- Carries a welded fan wheel, 325 mm across and about 6 kg with this part, on a motor shaft at 2,900 rpm.
- Datum: the shaft's shoulder, 40 mm across with a 0.8 mm bevel. The motor's face stands 3 mm ahead of it, with a 90 mm opening round the shaft.
- Shaft: 38 mm, 80 mm long, with a 10 × 8 × 63 mm key centred at 40 mm. An M12 bolt in its end holds a 44 mm washer.
- Wheel: a steel back disc 3 mm thick is welded on. Its hole can be cut to suit.
- Four motor bolts on a 265 mm circle end 23 mm ahead of the shoulder; the disc turns in front of them.
- Torque: 18 N m, 40 N m at the start.
- The wheel must run true enough for balancing.
- Humid air with detergent; 1,200 a year.

Running true is the hard part, because welding the disc distorts the seat. The hub is therefore turned from S235, which welds readily, with its bore left small and finished true to the wheel after welding. S235 rusts in the wet air, so the wheel is then painted, with the bore masked, before it is balanced.

A collar of 68 mm steps down to 60 mm at 27 mm from the hub's end. The disc slides on to that step, which sets it square and 3.4 mm clear of the motor's bolts.

The hub is 81 mm long, 1 mm more than the shaft, so the end bolt's washer presses on the hub and not on the shaft. The hub finds no flat seat at the shoulder: the bore's lead-in opens to 39.6 mm, and the shoulder's bevel leaves a flat of only 38.4 mm. The hub goes 0.6 mm past the shoulder until the two bevels meet, and the washer still stands 0.4 mm off the shaft. The lead-in must therefore be turned in the same setting as the bore. Beside the keyway the bevels share only 67 mm², so the bolt is tightened to 15 N m and no more: about 6.3 kN, or 93 MPa. Thread locker keeps so lightly tightened a bolt from working loose. The broached keyway leaves 7.7 mm of metal above it. At the start the key's side carries 40 N m / 19 mm = 2.1 kN, about 13 MPa. The hub's length follows from the standard shaft, not from the torque.

The model, in CadQuery:

```python
"""Impeller hub."""

import cadquery as cq

LEAD_IN = 0.8
FAN_HUB = ([(68, 27), (60, 54)], [(38, 81)], 0)
FAN_KEY = (38, 10, 8, 5, 63, 40)
KEY_ROOM = 0.3


def keyway_reach(shaft, width, height, depth, length, middle):
    return shaft / 2 - depth + height + KEY_ROOM


def hub_keyway(key, z0, z1):
    return (
        cq.Workplane("XY", origin=(0, 0, z0))
        .box(keyway_reach(*key), key[1], z1 - z0, centered=(False, True, False))
    )


[(flange_d, flange_length), (boss_d, boss_length)], [(bore_d, bore_length)], z = FAN_HUB

hub = (
    cq.Workplane("XY", origin=(0, 0, z))
    .circle(flange_d / 2)
    .extrude(flange_length)
    .edges("%CIRCLE")
    .chamfer(LEAD_IN)
    .faces(">Z")
    .workplane()
    .circle(boss_d / 2)
    .extrude(boss_length)
    .faces(">Z")
    .edges()
    .chamfer(LEAD_IN)
    .faces(">Z")
    .workplane()
    .hole(bore_d)
    .edges("%CIRCLE")
    .edges(cq.selectors.RadiusNthSelector(0))
    .chamfer(LEAD_IN)
    .cut(hub_keyway(FAN_KEY, 0, bore_length))
)

result = hub
```
